We need the top deck of a spraying drone's hub, 200 a year. Datum: the hub's centre, with six arms 60 degrees apart, the first along +X.

- Each arm has two tube clamps, at radii 96 and 146. Each clamp offers two M3 threads, 30.5 either side of the arm's axis.
- The clamps' closing screws, at 22.5 either side, and one more on the axis at radius 96 have 5.5 mm heads that stand 0.5 above the clamps. They must stay reachable.
- Six canopy posts stand on top at radius 153 on the arm axes, held by M3 screws from below.
- A 44 V board, 128 across, must lift out through the middle once the battery is unplugged. A separate lid will close the opening.
- Leads pass the front and rear edges (±Y). Accessories are screwed on between the side arms (±X) and their neighbours.

An outer clamp pushes up with 1,430 N and an inner one pulls down with 1,310 N, shared with a lower deck. Stay 3 mm inside the shell's outline: (171, 30), (139, 50), (122, 127), (56, 165), mirrored in both axes.

Leads at 44 V run close under the deck, so I choose an insulating sheet: 3 mm glass-epoxy laminate, routed in one setting. All inside corners are rounded at 5 mm, which a 4 mm cutter can follow.

The clamps set the sheet's thickness and material. The deck's half of the outer clamp's push, 715 N, crosses the 50 mm between an arm's two clamps. With both holding the sheet flat, it bends with 715 x 25 = 17,900 N mm; at the outer clamp, where the lobe is 79 mm wide and the holes leave 59, that makes 6 x 17,900 / (59 x 3²) = 202 MPa. Glass-epoxy laminate breaks at about 340, which leaves room for clamps that give a little. Phenolic laminate breaks at 100 to 150, and a 2 mm sheet would see 455 MPa, too much for either. The deck weighs about 290 g, twice as much as one of 2 mm phenolic.

The lower deck bears the other half, so I ask its designer for the same 3 mm sheet. I also ask for canopy posts of 13 mm instead of 14, which keep the canopy at its height.

Six lobes reach 164 mm along the arms and carry the clamp and canopy screws in 3.4 mm holes. Between the lobes the edge draws back to about 136 mm, and at front and rear to 120, where the leads pass.

The opening is 134 mm across at the arms, so the 128 mm board lifts out with 3 mm to spare on each side. It widens to 156 between the arms.

Thirty holes of 6.5 mm lie over the clamp screws. They clear the 5.5 mm heads, which would otherwise hold the deck off the clamps, and they let a driver retighten the arms with the deck in place. Twelve 2.5 mm holes between the side arms and their neighbours take accessories.

The model, in build123d:

```python
"""Upper plate. The origin lies on the hub's axis, at the plate's underside."""

import math
from build123d import *

ARM_STEP = 60
M3_CLEAR = 3.4
CANOPY_SCREW_R = 153
PLATE_T = 3  # glass-epoxy laminate; the clamps' forces bend it
UPPER_LOBE = [(131, 46), (152, 37), (164, 27)]
UPPER_NOTCH = (30, 120)  # cable ways in the front and the rear edge: outline corners with x within ±30 move to the floor, 120 from the centre
SPARE_HOLES, SPARE_HOLE_D = [(108, 0), (128, -4), (128, 4)], 2.5  # for accessories: radius, and angle from the middle between two arms
WELL_LOBE = [(71, 33), (67, 17)]  # the central opening, at each arm
CLAMP_R = (96, 146)  # the two clamps of an arm
CLAMP_POST_Y = 30.5
CLAMP_SCREW_Y = 22.5
KEY_HOLE = 6.5  # the driver reaches the clamp screws through these
SIDE_ANGLES = (30, 150, 210, 330)  # between the side arms and their neighbours


def polar(r, angle):
    return r * math.cos(math.radians(angle)), r * math.sin(math.radians(angle))


CUT = Mode.SUBTRACT
UP = (Align.CENTER, Align.CENTER, Align.MIN)


def holes(d, spots, z0, z1):
    with Locations(*[(x, y, min(z0, z1)) for x, y in spots]):
        Cylinder(d / 2, abs(z1 - z0), align=UP, mode=CUT)


def outline(points, radius=0, plane=Plane.XY):
    area = sum(a[0] * b[1] - b[0] * a[1] for a, b in zip(points, [*points[1:], points[0]]))
    with BuildSketch(plane) as sketch:
        Polygon(*(points if area > 0 else points[::-1]), align=None)
        if radius:
            fillet(sketch.vertices(), radius)
    return sketch.sketch


def at_each_arm(points):
    """(along, across) points of one arm, repeated round the hub."""
    return [(x * c - y * s, x * s + y * c) for c, s in (polar(1, ARM_STEP * k) for k in range(6)) for x, y in points]


def lobed(points):
    return at_each_arm([*[(x, -y) for x, y in points], *reversed(points)])


def clamp_holes(across):
    return at_each_arm([(r, s * across) for r in CLAMP_R for s in (1, -1)])


half, floor = UPPER_NOTCH
with BuildPart() as plate:
    extrude(outline([(x, math.copysign(floor, y) if abs(x) < half else y) for x, y in lobed(UPPER_LOBE)], 5), PLATE_T)
    extrude(outline(lobed(WELL_LOBE), 5), PLATE_T, mode=CUT)
    holes(M3_CLEAR, clamp_holes(CLAMP_POST_Y) + at_each_arm([(CANOPY_SCREW_R, 0)]), 0, PLATE_T)
    holes(KEY_HOLE, clamp_holes(CLAMP_SCREW_Y) + at_each_arm([(CLAMP_R[0], 0)]), 0, PLATE_T)
    holes(SPARE_HOLE_D, [polar(r, middle + turn) for middle in SIDE_ANGLES for r, turn in SPARE_HOLES], 0, PLATE_T)

result = plate.part
```
